Something has to hold the front bearing's outer ring in a motor's flange when the shaft is pushed inward with 98 N. It must clamp every bearing, although their width varies from 9.00 to 8.88 mm.

The bearing is 32 mm in diameter, and the flat of its outer ring starts at 27.6 mm; the seal inside that must stay free. Take the face of a 9.00 mm bearing as datum. The flange is level with it outside diameter 44 and 0.15 mm lower inside. Round this face stands a wall of 50.4 mm inside diameter, with a notch of 4 mm diameter centred 24.4 mm below the axis.

M2.5 threads wait on a 39 mm circle at 30°, 150° and 270° from the horizontal. Each has a boss 5.2 mm wide; between the bosses the flange is cored out from diameter 39 to 49.4. Room above the datum is 2.9 mm, screw heads included. Yearly need: 60,000.

A plate lying flat on the whole flange would leave a narrow bearing loose. This ring bridges instead. It rests outside diameter 44, on the three bosses and a rim 0.4 mm wide, and on the bearing, with the screws between, over the face that lies 0.15 mm lower. Even a bearing that is 0.12 mm narrow stands 0.03 mm above that face, so the screws always press the ring onto it.

The shape is flat, so it is stamped from S355, 1.2 mm thick, tumbled and zinc-plated. With low screw heads of 1.4 mm it stands 2.6 mm high in a room of 2.9.

The outside is 50.2 mm, which the flange's wall centres. The 28 mm bore covers the outer ring's flat but not the seal. A round nose, 3.8 mm in diameter, drops into the notch and brings the three 2.9 mm holes over their threads without searching.

The part in FreeCAD (millimetres):

```python
"""Bearing keeper. A ring that the flange's wall centres and a nose clocks. It bridges from the flange's face outside diameter 44 to the front bearing's outer ring and clamps that"""

import math
import FreeCAD as App
import Part
from FreeCAD import Vector

M25_CLEAR = 2.9
KEEPER_D, KEEPER_ID, KEEPER_T, KEEPER_CIRCLE = 50.2, 28, 1.2, 39
KEEPER_ANGLES = (30, 150, 270)
KEEPER_NOSE = (0, -24.4)
KEEPER_NOSE_D = 3.8


def polar(radius, angle):
    return radius * math.cos(math.radians(angle)), radius * math.sin(math.radians(angle))


def on_circle(diameter, angles):
    return [polar(diameter / 2, a) for a in angles]


KEEPER_SPOTS = on_circle(KEEPER_CIRCLE, KEEPER_ANGLES)

disc = Part.makeCylinder(KEEPER_D / 2, KEEPER_T)
nose = Part.makeCylinder(KEEPER_NOSE_D / 2, KEEPER_T, Vector(*KEEPER_NOSE, 0))
keeper = disc.fuse(nose).removeSplitter()

holes = [Part.makeCylinder(KEEPER_ID / 2, KEEPER_T)]
for x, y in KEEPER_SPOTS:
    holes.append(Part.makeCylinder(M25_CLEAR / 2, KEEPER_T, Vector(x, y, 0)))
keeper = keeper.cut(holes).removeSplitter()

result = keeper
Part.show(result)
```
